The frame of a fan-cooled 2.2 kW motor holds the stator in line with the shaft. Datum: front face, on the axis; 0° to one side, 90° up.
- Front cover and rear shield: registers 183.98 across and 4 long, on faces at 0 and 128. Four M8 bolts run from shield to cover on a 210 circle at 45°.
- Stator: 180 across, from 40 to 120, gripped by 0.08 once the warmed frame has cooled. Rotor air gap: 0.35.
- Fan cowl: bore 237, outside 240, over the last 14; M4 screws at 121, at 0°, 180° and 270°. The fan blows forward.
- Terminal box: 104 across, on a flat 101 from the axis at 180°, centred at 57; two M6 at ±32 up; M4 earth screw at 35, 30 down; 20 mm lead hole at 26.
- Nameplate on top, four 2 mm rivets at 75° and 105°, 9 and 73.
- 300 a year.

Air from the fan only helps if it stays on the hot wall, so I cast two tubes in one: a 196 mm barrel round the stator and a 240 mm jacket, with 17 mm of air between. Twelve 5 mm ribs join them and add cooling surface; eight of these stop 20 mm short of the front. Sand cores make such channels easily, and grey iron keeps a firm grip on the stator.

The bolts run through the channels, between ribs, so they need no bosses. The cowl screws sit where there are ribs, which gives them depth that the 5 mm jacket lacks.

The stator seat is 179.92 mm, with a cone at its mouth to guide the core in. I grind it in one holding with both registers, because any offset between them comes straight out of the 0.35 mm gap. At the box, the jacket is cut away down to a solid pad.

CAD program (FreeCAD, mm):

```python
"""Motor frame."""

import FreeCAD as App
import Part
from FreeCAD import Vector
from math import cos, radians, sin


def polar(r, angle):
    return r * cos(radians(angle)), r * sin(radians(angle))


STOCK = 3
PRESS = 0.04
SPIGOT_D, SPIGOT_L = 184, 4
FRAME_X, FRAME_L, JACKET_D, JACKET_T, BARREL_D, RIB_T = 172, 128, 240, 5, 196, 5
RIBS, RIB_SETBACK, FRAME_BORE, BOX_PAD = 12, 20, 176, (96, 80)
COWL_X = 286
COWL_T = 1.5
COWL_SCREW_X = 293
COWL_SCREWS = (0, 180, 270)
PLATE_FROM = 177
PLATE_L = 72
PLATE_ARC = 34
RIVET_D = 2
RIVETS = [(90 + side * (PLATE_ARC / 2 - 2), z) for side in (-1, 1) for z in (4, PLATE_L - 4)]
CORE_X = 212
CORE_L = 80
STATOR_D = 180
SEAT_MOUTH = 182  # of the cone that leads the stator into the frame
SHIELD_X = FRAME_X + FRAME_L
BOX_X = 229
BOX_SEAT = 101
BOX_D = 104
BOX_H = 63
BOX_GAP = 1
BOX_SCREWS, EARTH_AT, LEAD_AT, LEAD_D = [(0, -32), (0, 32)], (-22, -30), -31, 20


def disc(d, z0, z1):
    return Part.makeCylinder(d / 2, z1 - z0, Vector(0, 0, z0))


def radial(d, r0, r1, angle, z):
    """A cylinder that points outward, from radius r0 to r1."""
    return Part.makeCylinder(d / 2, r1 - r0, Vector(*polar(r0, angle), z), Vector(*polar(1, angle), 0))


def box_bore(d, z0, z1, at=(0, 0)):
    """A bore square to the terminal box's seat, at (along the axis, across it)."""
    u, v = at
    return Part.makeCylinder(
        d / 2, z1 - z0, Vector(-BOX_SEAT - z0, v, BOX_X - FRAME_X + u), Vector(-1, 0, 0)
    )


COWL_SEAT, STATOR_SEAT = JACKET_D - 2 * COWL_T - 0.8, STATOR_D - 2 * PRESS


def box_pad():
    length, width = BOX_PAD
    x, z = -BOX_SEAT - 2, BOX_X - FRAME_X
    y, straight = width / 2, (length - width) / 2
    a, b = Vector(x, -y, z - straight), Vector(x, -y, z + straight)
    c, d = Vector(x, y, z + straight), Vector(x, y, z - straight)
    outline = Part.Wire([
        Part.LineSegment(a, b).toShape(),
        Part.Arc(b, Vector(x, 0, z + length / 2), c).toShape(),
        Part.LineSegment(c, d).toShape(),
        Part.Arc(d, Vector(x, 0, z - length / 2), a).toShape(),
    ])
    return Part.Face(outline).extrude(Vector(BOX_SEAT / 4, 0, 0))


def air_channels(ribs, start, end):
    ring = disc(JACKET_D - 2 * JACKET_T, start, end).cut(disc(BARREL_D, start, end))
    depth = JACKET_D - BARREL_D
    rib = Part.makeBox(depth, RIB_T, end - start, Vector((BARREL_D - depth) / 2, -RIB_T / 2, start))
    ring = ring.cut([rib.rotated(Vector(0, 0, 0), Vector(0, 0, 1), i * 360 / ribs) for i in range(ribs)])
    channels = []
    for channel in ring.Solids:
        corners = [e for e in channel.Edges if abs(e.tangentAt(e.FirstParameter).z) > 0.99]
        channels.append(channel.makeFillet(3, corners))
    return channels


channels = air_channels(4, -STOCK, RIB_SETBACK) + air_channels(RIBS, RIB_SETBACK, FRAME_L + STOCK)
channels = channels[0].multiFuse(channels[1:]).removeSplitter()

frame = disc(JACKET_D, 0, FRAME_L).cut(disc(FRAME_BORE, 0, FRAME_L))
frame = frame.cut(channels.cut(box_pad()))

cuts = [
    disc(STATOR_SEAT, CORE_X - FRAME_X, FRAME_L),
    Part.makeCone(
        STATOR_SEAT / 2,
        SEAT_MOUTH / 2,
        SHIELD_X - SPIGOT_L - 1 - CORE_X - CORE_L,
        Vector(0, 0, CORE_X + CORE_L - FRAME_X),
    ),
    disc(SPIGOT_D, 0, SPIGOT_L + 1),
    disc(SPIGOT_D, FRAME_L - SPIGOT_L - 1, FRAME_L),
]
cowl_from = COWL_X - FRAME_X
cuts.append(
    disc(JACKET_D + 2, cowl_from, cowl_from + FRAME_L).cut(disc(COWL_SEAT, cowl_from, cowl_from + FRAME_L))
)
cuts.append(box_bore(BOX_D + 2 * BOX_GAP, 0, BOX_H))
cuts += [box_bore(6, -12, 0, at) for at in BOX_SCREWS]
cuts.append(box_bore(4, -12, 0, EARTH_AT))
cuts.append(box_bore(LEAD_D, -20, 0, (LEAD_AT, 0)))
cuts += [radial(4, JACKET_D / 2 - 11, JACKET_D / 2, a, COWL_SCREW_X - FRAME_X) for a in COWL_SCREWS]
cuts += [
    radial(RIVET_D, JACKET_D / 2 - JACKET_T - 1, JACKET_D / 2 + 1, a, PLATE_FROM - FRAME_X + z)
    for a, z in RIVETS
]
for tool in cuts:
    frame = frame.cut(tool)

result = frame
Part.show(result)
```
